Between a toy drone's rotor shaft and its propeller sits a small driver. The propeller breaks often and is changed at home with a screwdriver; the driver stays on the shaft. Heights count from the driver's underside.

- Shaft: steel, 2 mm thick up to 1.05 mm, then 1.9 mm and knurled up to its end at 4.55 mm. The driver is pressed on from above and must not turn or lift off.
- Below it, with 0.25 mm of play, lies a bronze bush 4 mm across. The driver may touch it and then slides on it.
- Propeller: its hub is 6 mm across and will be shaped to suit. One 1.4 mm screw holds it from above and enters the driver by 3 mm. The screw must carry no torque.
- Torque 8.9 mN m at most; lift 0.7 N.
- Number: 400,000 a year.

The torque needs a form that cannot slip, so the driver is a hexagon, 3.5 mm across flats at the top. It widens downward by 0.6° a side, which releases it from the mould and lets a propeller slide on easily. The screw then only holds the propeller down.

Acetal slides well on bronze and stays tough round a press fit. The bore is 1.86 mm, 0.04 mm under the knurl, and flares at the bottom to lead the shaft in and clear its thicker part. About 0.8 mm of wall remains at the flats.

Above the shaft a 1.1 mm hole runs on to the top, and the screw forms its own thread there. The total height of 8.4 mm leaves 3.85 mm for it.

A collar, 4.6 mm across and 1 mm high, covers the bush and gives the mould a parting edge and a place to feed. The top edge is bevelled to find the propeller.

CAD program (OpenSCAD, mm):

```openscad
// Adapter.

$fn = 96;

RIB_DRAFT = 0.6;
PILOT_D = 1.1;
POD_TOP = 15.5;
GEAR_Z = -20.2;
GEAR_FLOOR = 1.2;
SHAFT_D = 2;
SHAFT_END_D = 1.9;
SHAFT_L = 39.3;
ADAPTER_SEAT_L = 3.5;
SHAFT_Z = GEAR_Z + GEAR_FLOOR;
GRIP = 0.04;
END_PLAY = 0.25;  // between driver and bush; a nylon tube holds this bush and a second one lower on the shaft, and grows by 0.2 in damp air
ADAPTER_Z = POD_TOP + END_PLAY;
ADAPTER_L = 8.4;
ADAPTER_AF = 3.5;
ADAPTER_CHAMFER = 0.3;
COLLAR_D = 4.6;
COLLAR_H = 1;
ADAPTER_BORE_L = SHAFT_Z + SHAFT_L - ADAPTER_Z;
EPS = 0.01;

// A round cored hole along z, d across at its tip and wider toward its root.
module post(root, tip, d, draft = RIB_DRAFT) {
    length = tip - root;
    translate([0, 0, root])
        cylinder(h = length, r1 = d / 2 + length * tan(draft), r2 = d / 2);
}

// Radius to the corners of a hexagon, from the radius to its flats.
function corner_r(flat_r) = flat_r / cos(30);

// A drafted hexagon along z, of that size at its tip, where its edges are chamfered.
module hexagon(root, tip, across_flats, chamfer) {
    flat_r = across_flats / 2;
    shoulder = tip - chamfer * cos(RIB_DRAFT);
    shoulder_r = corner_r(flat_r + chamfer * sin(RIB_DRAFT));
    hull() {
        translate([0, 0, root])
            cylinder(h = shoulder - root,
                     r1 = corner_r(flat_r + (tip - root) * tan(RIB_DRAFT)),
                     r2 = shoulder_r, $fn = 6);
        translate([0, 0, shoulder])
            cylinder(h = tip - shoulder, r1 = shoulder_r,
                     r2 = corner_r(flat_r - chamfer), $fn = 6);
    }
}

difference() {
    union() {
        cylinder(h = COLLAR_H, d = COLLAR_D);
        hexagon(COLLAR_H - EPS, ADAPTER_L, ADAPTER_AF, ADAPTER_CHAMFER);
    }
    post(-EPS, ADAPTER_BORE_L, SHAFT_END_D - GRIP, 0);
    post(-EPS, ADAPTER_BORE_L - ADAPTER_SEAT_L + 0.1, SHAFT_D + 0.04, 5);
    post(-EPS, ADAPTER_L + EPS, PILOT_D, 0);
}
```
